- One of three jaws, at 120 degrees, that centre round work of 3 to 25 mm in a hand-operated chuck.
- Datum: the chuck's axis and top face, with the jaws closed. Depths run down from the face.
- Guide: 10 mm wide to 2.5 mm depth; 6.4 mm between two tongues, from 2.5 to 6.5 mm; 10.4 mm wide below.
- Scroll: a spiral rib 1.9 mm wide, pitch 4 mm, its top 9.1 mm and its groove's floor 11.3 mm down. The rib crosses this jaw's line at 18.17, 22.17 and 26.17 mm from the axis. The groove's smallest concave radius is 14.5 mm.
- At least two turns of the rib must drive the jaw anywhere in the range.
- Load: about 700 N of grip. Cut and work add 200 N at the jaw's top.
- Headroom: 21 mm above the face.
- Chips and oil. 1,000 a year of this jaw.

Three jaws can only meet at the centre if each nose is a 120 degree wedge. A flat 0.75 mm from the axis lets them close to 1.5 mm.

The jaw is 9.95 mm wide in its 10 mm guide. Grooves 4.05 mm high take the tongues and leave a 6 mm waist, so the full width does the guiding.

Six teeth, 4 mm apart from 4.17 mm outward, fall midway between the rib's turns. They are 1.95 mm thick in a 2.1 mm groove. Their flanks have an 11 mm radius, tighter than any part of the spiral, so they don't jam as it winds past. With two teeth bearing, and cut and work pushing straight out on top of the grip, each takes 450 N on a root of about 11 mm², or 41 MPa in shear.

I mill the jaw from 42CrMo4, then harden and grind it, since nose, guides and teeth all rub. It rises 10.5 mm above the face and steps down twice towards the outside.

CAD program (build123d, mm):

```python
"""Jaw A, closed, along +x. The origin is on the chuck's axis, 25 mm under its top face, and z runs up."""

from math import radians, sqrt, tan
from build123d import *

EDGE = 0.5
CHUCK_D = 65
RECESS_TOP = 16
JAWS = 3
GUIDE_W = 10
TONGUE_LOW = 18.5
TONGUE_T = 4
SCROLL_ANGLE = 120
SPIRAL_R = 15.5
SPIRAL_PITCH = 4
JAW_W, JAW_WAIST, JAW_NOSE, JAW_PLAY = GUIDE_W - 0.05, 6, 0.75, 0.05
JAW_STEPS, STEP_R = [(10, 35.5), (19.5, 31), (30, 26)], 16  # outer end and height of each
TEETH_FROM, TEETH_TO, TOOTH_T, TOOTH_R, TOOTH_W, TOOTH_H = 2.5, 27, 1.95, 11, 7, 2.1
TOOTH_FIRST = SPIRAL_R - SPIRAL_PITCH * (2.5 + SCROLL_ANGLE / 360)  # two teeth of each jaw bear up to a grip of 30


def jaw_plan(end):
    """A jaw seen from above, from its 120 degree nose to the rounded end of a step."""
    half, land = JAW_W / 2, JAW_NOSE * tan(radians(60))
    shoulder, corner = half / tan(radians(60)), end - STEP_R + sqrt(STEP_R**2 - half**2)
    with BuildSketch() as plan:
        with BuildLine():
            Polyline((corner, half), (shoulder, half), (JAW_NOSE, land), (JAW_NOSE, -land), (shoulder, -half), (corner, -half))
            ThreePointArc((corner, -half), (end, 0), (corner, half))
        make_face()
    return plan.sketch


def jaw_tooth():
    """Rounded both ways, so that it runs anywhere in the spiral."""
    with BuildSketch() as tooth:
        Rectangle(SPIRAL_PITCH, TOOTH_W)
        for side in (-1, 1):
            with Locations((side * (TOOTH_R - TOOTH_T / 2), 0)):
                Circle(TOOTH_R, mode=Mode.INTERSECT)
    return tooth.sketch


def tooth_places(number):
    """Each jaw's teeth stand a third of a pitch further out."""
    places = [TOOTH_FIRST + SPIRAL_PITCH * (k + (number - 1) / JAWS) for k in range(-1, TEETH_TO // SPIRAL_PITCH)]
    return [(x, 0) for x in places if x > TEETH_FROM]


number = 1

with BuildPart() as jaw:
    for end, top in JAW_STEPS[::-1]:
        with BuildSketch(Plane.XY.offset(RECESS_TOP)):
            add(jaw_plan(end))
        extrude(amount=top - RECESS_TOP, dir=(0, 0, 1))
        chamfer(jaw.edges().group_by(Axis.Z)[-1].filter_by(Axis.X), EDGE)
    with Locations((0, 0, TONGUE_LOW + TONGUE_T / 2)), GridLocations(0, JAW_W, 1, 2):  # guide grooves
        Box(CHUCK_D, JAW_W - JAW_WAIST, TONGUE_T + JAW_PLAY, mode=Mode.SUBTRACT)
    with BuildSketch(Plane.XY.offset(RECESS_TOP)), Locations(*tooth_places(number)):
        add(jaw_tooth())
    extrude(amount=TOOTH_H, dir=(0, 0, -1))

result = jaw.part
```
